A dial vacuum gauge sits on top of an oven, and this pipe joins it to the hot chamber below.

Measure heights from the chamber roof's inner face. The roof is 3 mm thick with a 12.2 mm hole; the pipe is welded in and must not stand proud inside. At the top, a bought 1/4 NPT half coupling is welded on: 19 mm outside, 17.5 mm long, 11.1 mm bore, its mouth at 68.5 mm. The pipe must centre it. An insulation slab with a 19 mm hole is later lowered over pipe and coupling, so nothing may exceed 19 mm.

The gauge weighs under 0.2 kg and is tightened with about 15 N m. The roof reaches 270 °C, and the gauge should stay as cool as the pipe allows. All joints hold vacuum; the gas may carry water and solvent vapour. 400 a year.

The pipe has to seal, carry 15 N m and yet conduct little heat. 304 stainless does all three and welds to roof and coupling. It is turned and drilled in one chucking.

Between its ends the pipe narrows to a 12 mm waist, 41.5 mm long, with an 8 mm bore. With 200 K across it, it passes about 16 × 63e-6 × 200 / 0.0415 = 5 W; at a full 19 mm it would pass nearly four times that. The tightening torque gives 15,000 / 272 = 55 MPa of shear, which it bears.

The lower spigot is 12 mm across and 3 mm long, so it ends flush inside. A 16 mm collar above it rests on the roof, sets the height and gives the weld an edge.

The top flange is 19 mm, like the coupling, for a flush seam. A 10.8 mm spigot, 2 mm long, centres the coupling's bore.

CAD program (build123d, mm):

```python
"""Gauge pipe."""

from build123d import *

ON = (Align.CENTER, Align.CENTER, Align.MIN)
NPT_4_CORE = 11.1
WIDTH = 458
HEIGHT = 504
FOOT_H = 20
SIDE, TOP = WIDTH / 2, FOOT_H + HEIGHT
AXIS = 300
HALF = 152.5
WALL = 3
PIPE_END = 3  # the coupling's mouth lies this far under the oven's top face; the gauge can be wrenched as much further in


def turned(profile):
    """A solid round z, from (diameter, z) along its outside."""
    with BuildPart() as solid:
        with BuildSketch(Plane.XZ):
            Polygon((0, profile[0][1]), *[(d / 2, z) for d, z in profile], (0, profile[-1][1]), align=None)
        revolve(axis=Axis.Z)
    return solid.part


PIPE_BORE = 8
COUPLING_D, COUPLING_L, SPIGOT_D, SPIGOT_L = 19, 17.5, NPT_4_CORE - 0.3, 2  # 1/4 NPT half coupling (ASME B16.11), and the spigot that centres it
PORT_PIPE, GAUGE_PIPE = (  # spigot, weld collar, a thin waist that keeps the heat from the gauge, flange for the coupling; PORT_PIPE is a similar pipe for the oven's valves, not built here
    [(11, 0), (12, 0.5), (12, WALL), (16, WALL), (16, WALL + 4), (12, WALL + 4), (12, length - 20), (d, length - 20), (d, length - coupling)]
    for d, length, coupling in ((16, SIDE - PIPE_END - HALF, 0), (COUPLING_D, TOP - PIPE_END - AXIS - HALF, COUPLING_L)))

with BuildPart() as pipe:
    add(turned(GAUGE_PIPE))
    with Locations((0, 0, GAUGE_PIPE[-1][1])):
        Cylinder(SPIGOT_D / 2, SPIGOT_L, align=ON)
    Hole(PIPE_BORE / 2)

result = pipe.part
```
